Our robot charges by nosing up to a station whose sprung fingers press on two contacts. Please design the piece that holds these contacts on the robot's front wall and insulates them from each other.

Take as datum the point on the wall midway between the contacts. Each contact is a brass plate 32 mm wide, 12 high and 1.5 thick, centred 17 mm above or below the datum. They carry 5 A at 36 V. A 3 mm lead reaches each through a 6 mm hole in the wall behind its middle. The wall is 3 mm ABS, nearly flat, with 3.4 mm holes 28 mm above and below the datum. It can be reached from inside.

The contacts must stand at least 5 mm proud of the wall, and nothing may catch on clothing. We need 40 a year.

The piece has to insulate, locate two plates and show no screws in front. At 40 a year I sinter it from PA12, which needs no tool and insulates by itself.

It is a block 52 × 72 × 8 mm. Two pockets, 1.5 mm deep and 0.3 mm larger than the contacts on every side, let them be glued in flush. That leaves 21 mm of nylon between the two live plates. A 6 mm hole behind each takes its lead.

The screws come from inside the wall into two blind 2.3 mm holes. These are 7.2 mm deep, so 0.8 mm stays closed in front, and self-tapping screws cut their own thread. The front edges have a 1.5 mm chamfer and the corners a 6 mm radius, so that clothing slides off.

The part in build123d (millimetres):

```python
"""Dock block."""

from functools import cache
from build123d import *

DOCK_W = 52
DOCK_H = 72


def across(axis, at=0):
    """The plane across an axis; its coordinates are (y, z) for x, (z, x) for y and (x, y) for z."""
    return {"x": Plane.YZ, "y": Plane.ZX, "z": Plane.XY}[axis].offset(at)


def rounds(spots, d, start, end, axis="z", mode=Mode.ADD):
    """Cylinders of diameter d from start to end along an axis, or along the normal of a plane."""
    plane = axis.offset(min(start, end)) if isinstance(axis, Plane) else across(axis, min(start, end))
    with BuildSketch(plane) as circles:
        with Locations(*spots):
            Circle(d / 2)
    extrude(circles.sketch, abs(end - start), dir=plane.z_dir, mode=mode)


def holes(spots, d, start, end, axis="z"):
    rounds(spots, d, start, end, axis, Mode.SUBTRACT)


def block(x, y, z, r=0, axis="z", mode=Mode.ADD):
    """A block between pairs of coordinates, its edges along one axis rounded."""
    u, v, w = {"x": (y, z, x), "y": (z, x, y), "z": (x, y, z)}[axis]
    with BuildSketch(across(axis, min(w))) as outline:
        with Locations((sum(u) / 2, sum(v) / 2)):
            RectangleRounded(abs(u[1] - u[0]), abs(v[1] - v[0]), r) if r else Rectangle(abs(u[1] - u[0]), abs(v[1] - v[0]))
    extrude(outline.sketch, abs(w[1] - w[0]), dir=across(axis).z_dir, mode=mode)


def both(size, middle=0):
    return (middle - size / 2, middle + size / 2)


DOCK_SCREWS, CONTACTS, CONTACT, DOCK_T = [(0, -28), (0, 28)], [(0, -17), (0, 17)], (32, 12), 8


@cache
def make_dock_block():
    with BuildPart() as dock:
        block(both(DOCK_W), both(DOCK_H), (0, DOCK_T), 6)
        chamfer(dock.faces().sort_by(Axis.Z)[-1].edges(), 1.5)
        for x, y in CONTACTS:
            block(both(CONTACT[0] + 0.6), both(CONTACT[1] + 0.6, y), (DOCK_T - 1.5, DOCK_T), 2, mode=Mode.SUBTRACT)
        holes(CONTACTS, 6, 0, DOCK_T)
        holes(DOCK_SCREWS, 2.3, 0, DOCK_T - 0.8)
    return dock.part


result = make_dock_block()
```
